In the nose of a survey drone, a camera turret 116 mm across is lowered through a level mounting and hangs in it by a neck of 96 mm, with up to 3 kg on it and 6 g in a landing; 50 a year. From the turret's axis, four rubber buffers with M4 screws stand on a 100 mm square on top of the mounting, and frames 4 mm thick with sills to rest on lie from 98 to 102 mm behind and from 100 to 104 ahead, their openings 110 and 100 mm wide. Two upright plywood rails, 4 mm thick and 24 high, run from frame to frame on top at 68 mm to each side and can be bonded to it.

Most of this plate is a hole. The turret needs 116 mm to pass as it is lowered in, so I give it 122, a 3 mm gap all round. Its neck of 96 mm then has 13 mm all round to sway on the buffers. At 144 mm width that leaves 11 mm beside the hole.

Three kilograms at 6 g is 177 N, 44 N a buffer. Each side then bends with 44 x 48 = 2.1 N m. A strip of 11 x 4 mm has 29 mm³ and would see 73 MPa, too much for plywood. The rails have 384 mm³ each and see 5.5 MPa, so the plate is made wide enough to reach under them and be glued along their full length. It then only has to carry each buffer's load across to a rail.

That makes 4 mm birch plywood enough, laser-cut and varnished. Tabs 60 mm wide lie on both sills. The buffer screws have 4.5 mm holes, with 7.5 mm of wood left between them and the large one.

The part in CadQuery (millimetres):

```python
"""Camera plate. +y is forward; the turret's axis is at x = 0, y = CAMERA_Y, not at the origin."""

import cadquery as cq

PLY = 4
BOND = 0.1
TAB = 60
BATTERY_Y = 998
NOSE_FRAME_Y = 1200
CAMERA_Y = 1098
TURRET_R = 58
CAMERA_BUFFERS = 50

WIDTH = 144
REACH = 2  # of the tabs, past the middle of each frame

length = NOSE_FRAME_Y - BATTERY_Y
middle = (0, (BATTERY_Y + NOSE_FRAME_Y) / 2, 0)

# Between the frames, with a tab on each
tabs = cq.Workplane("XY", origin=middle).box(TAB, length + 2 * (REACH - BOND), PLY)
plate = cq.Workplane("XY", origin=middle).box(WIDTH, length - PLY - 2 * BOND, PLY).union(tabs)

# Turret opening and camera buffers
result = (
    plate.faces(">Z")
    .workplane(origin=(0, CAMERA_Y, 0))
    .hole(2 * TURRET_R + 6)
    .faces(">Z")
    .workplane(origin=(0, CAMERA_Y, 0))
    .rect(2 * CAMERA_BUFFERS, 2 * CAMERA_BUFFERS, forConstruction=True)
    .vertices()
    .hole(4.5)
)
```
